One body holds both finger valves of a pipette pump; 20,000 a year, air at up to 30 kPa. Datum in mm: x rearward, z up from the lower stem's axis; the upper stem is at z = 24.5.

Each stem (4.7 guide, 7 stroke rearward) carries greased 1 mm rings: a vent ring on 3.12 at x = 12 and a shut-off ring on 2.33 at x = 24.8, at rest. The pump's port lies between them; behind the shut-off rings both valves join toward the nose. Flow must grow gradually. Shut-off opens at 2.6 (upper) and 0.6 (lower) of travel; the vent shuts at 4.1 and 6.8.

Springs 8.8 across seat at x = 2.5 (upper) and 7.5 (lower), where 7 mm bosses also stop, at 13 N. Hollow triggers, 12.4 inside at their narrowest and 18.6 outside, reach x = 12.5 and 17.5. A welded cover closes x = 33.8. Three hoses have 2.5 bore. The housing's boss for a 2.2 screw is at x = 16.2, z = 14, and ends 1.2 to the left of the stems' axes.

Gradual flow decides the shape: each ring slides over 60° vee grooves that deepen from nothing to 1 mm over 4.7 mm. Their tips lie where the rings stand at the stated travels. Core pins mould them at no extra cost, where cutting them inside a bore would be slow. Acetal slides well and welds to its cover.

After moulding, the bores are reamed to 4.79 and 4.0 mm. Both leave 0.835 mm for a 1 mm ring, a squeeze of 16 to 17%. The step between them lets the smaller shut-off ring pass the pump's port at x = 22 untouched during assembly.

A gallery cored from the rear joins both metering grooves, and the cover closes it. Pockets 2 mm deep centre the springs, and their floors stop the triggers. The screw's ear sits above the lower trigger's path and behind the upper one's. Three barbs with 3.25 mm crests hold the hoses.

CAD program (build123d, mm):

```python
"""Valve block."""

import math
from build123d import *

AXIAL = Rot(0, 90, 0)  # lays a round piece's z to the rear
SIDEWAYS = Rot(-90, 0, 0)  # lays it to the right, along +y
DRAFT = 0.6
SLOPE = math.tan(math.radians(DRAFT))
SCREW_D = 2.2
TRIGGER_PITCH = 24.5
STAGGER = 5
FRONT_D, BARREL_D, BORE_D, SEAT_BORE = 11.2, 9.4, 4.79, 4  # an oversize 3/16 inch reamer, and a 4 mm one
MOUTH_X, WEB_X, PORT_X, STEP_X, BLOCK_END, WEB_W, GALLERY_W = 7.5, 19.4, 22, 23, 33.8, 5.6, 2.6
EAR_X, EAR_Z, EAR_T = 16.2, 14, 2.4  # the block's screw
RINGS = (12, 24.8)
FILL_OPENS, FILL_SHUTS, EMPTY_OPENS, EMPTY_SHUTS = 2.6, 4.1, 0.6, 6.8  # travel at which the rings stand on the tips of metering and vent grooves
BLEED_DEPTH, BLEED_L = 1, 4.7  # these grooves are vees of 60 degrees, which deepen over this length
SPRING_D = 8.8
POCKET_L = 2
BARB_L, BARB_D, BARB_CREST, DUCT_D, STUB_D, STUB_L, BARB_LEAN = 5, 3, 3.25, 1.4, 3.6, 6.8, 40  # for hose 4 x 2.5
BORES = [Pos(0, 0, TRIGGER_PITCH) * AXIAL, AXIAL * Rot(0, 0, 180)]  # x points to the gallery between them
SUCTION = Pos(PORT_X, 0, TRIGGER_PITCH) * Rot(180 + BARB_LEAN, 0, 0)
PRESSURE = Pos(PORT_X, 0, 0) * Rot(175, 0, 0)
OUTLET = Pos(PORT_X, 0, 10) * Rot(BARB_LEAN, 0, 0)
EAR = Pos(EAR_X, EAR_T / 2, EAR_Z) * SIDEWAYS
UP = (Align.CENTER, Align.CENTER, Align.MIN)


def turned(*profile):
    """A profile of (radius, z), revolved about z."""
    with BuildPart() as solid:
        with BuildSketch(Plane.XZ):
            Polygon(*profile, align=None)
        revolve()
    return solid.part


def barb(stub, d=STUB_D):
    """A hose barb on a stub, along z."""
    neck = BARB_D / 2
    return turned((0, 0), (d / 2, 0), (d / 2, stub), (neck, stub), (neck, stub + 2.5), (BARB_CREST / 2, stub + 2.8), (neck, stub + BARB_L), (0, stub + BARB_L))


def waist_x(stock):
    """Where the lead-in behind a bore's step ends."""
    return STEP_X + 1 + 2.5 * stock


def valve_bore(mouth, stock):
    """Spring pocket and stepped bore; the shut-off ring passes the pump's port untouched in the wider step. stock is left for the reamers."""
    pocket, r, seat = SPRING_D / 2 + 0.15, BORE_D / 2, SEAT_BORE / 2
    return turned((0, mouth - POCKET_L), (pocket + 0.03, mouth - POCKET_L), (pocket, mouth), (r + 0.3, mouth), (r - stock / 8, mouth + 0.8), (r - stock, STEP_X), (r - 0.2, STEP_X + 0.1),
                  (seat - 0.6 * stock, waist_x(stock)), (seat - stock / 8, BLOCK_END), (0, BLOCK_END))


def bleed(bore, tip, end):
    """A vee groove along the +x side of a bore, from nothing at its tip to the bore's open end. It leads air past a ring: the further from the tip, the more."""
    full = tip + math.copysign(BLEED_L, end - tip)
    with BuildPart() as groove:
        for z, depth in ((tip - (full - tip) / 10, -BLEED_DEPTH / 10), (full, BLEED_DEPTH), (end, BLEED_DEPTH + 2 * SLOPE * abs(end - full))):
            with BuildSketch(Plane.XY.offset(z)):
                with Locations((bore / 2 + depth, 0)):
                    RegularPolygon(1.2, 3, align=(Align.MAX, Align.CENTER))
        loft(ruled=True)
    return groove.part


stock = 0

valves = list(zip(BORES, (MOUTH_X - STAGGER, MOUTH_X), (FILL_OPENS, EMPTY_OPENS), (FILL_SHUTS, EMPTY_SHUTS)))
with BuildPart() as block:
    for place, mouth, *_ in valves:
        add(place * turned((0, mouth - POCKET_L), (FRONT_D / 2, mouth - POCKET_L), (FRONT_D / 2 + 0.2, PORT_X), (BARREL_D / 2, PORT_X),
                           (BARREL_D / 2 - (BLOCK_END - PORT_X) * SLOPE, BLOCK_END), (0, BLOCK_END)))
    for end in (WEB_X, BLOCK_END):
        with BuildSketch(Plane.YZ.offset(PORT_X)):
            Rectangle(WEB_W, TRIGGER_PITCH, align=(Align.CENTER, Align.MIN))
        extrude(amount=abs(end - PORT_X), dir=(end - PORT_X, 0, 0), taper=DRAFT)
    with BuildSketch(Plane.ZY.offset(-WEB_X)):  # the ear hangs on the upper barrel, between the paths of both skirts
        with Locations((EAR_Z - 3, 0)):
            Rectangle(8.6, EAR_T + 0.06, align=(Align.MIN, Align.CENTER))
    extrude(amount=WEB_X - EAR_X + 3, taper=DRAFT)
    with Locations(SUCTION, PRESSURE, OUTLET):
        add(barb(STUB_L))
    for place, mouth, opens, shuts in valves:
        add([place * valve_bore(mouth, stock), place * bleed(SEAT_BORE, RINGS[1] + opens, BLOCK_END)], mode=Mode.SUBTRACT)
        add([place * Rot(0, 0, side) * bleed(BORE_D, RINGS[0] + shuts, mouth) for side in (-90, 90)], mode=Mode.SUBTRACT)
    for length, width, depth in ((TRIGGER_PITCH - 8.8, GALLERY_W, BLOCK_END - WEB_X - 1.5), (TRIGGER_PITCH, 1.6, 1.2)):  # the gallery, and its ways to both metering grooves
        with BuildSketch(Plane.ZY.offset(-BLOCK_END)):
            with Locations((TRIGGER_PITCH / 2, 0)):
                Rectangle(length, width)
        extrude(amount=depth, taper=DRAFT, mode=Mode.SUBTRACT)
    if not stock:
        with Locations(SUCTION, PRESSURE, OUTLET):
            Cylinder(DUCT_D / 2, STUB_L + BARB_L, align=UP, mode=Mode.SUBTRACT)
        with Locations(EAR):
            Hole(SCREW_D / 2 + 0.05)

result = block.part
```
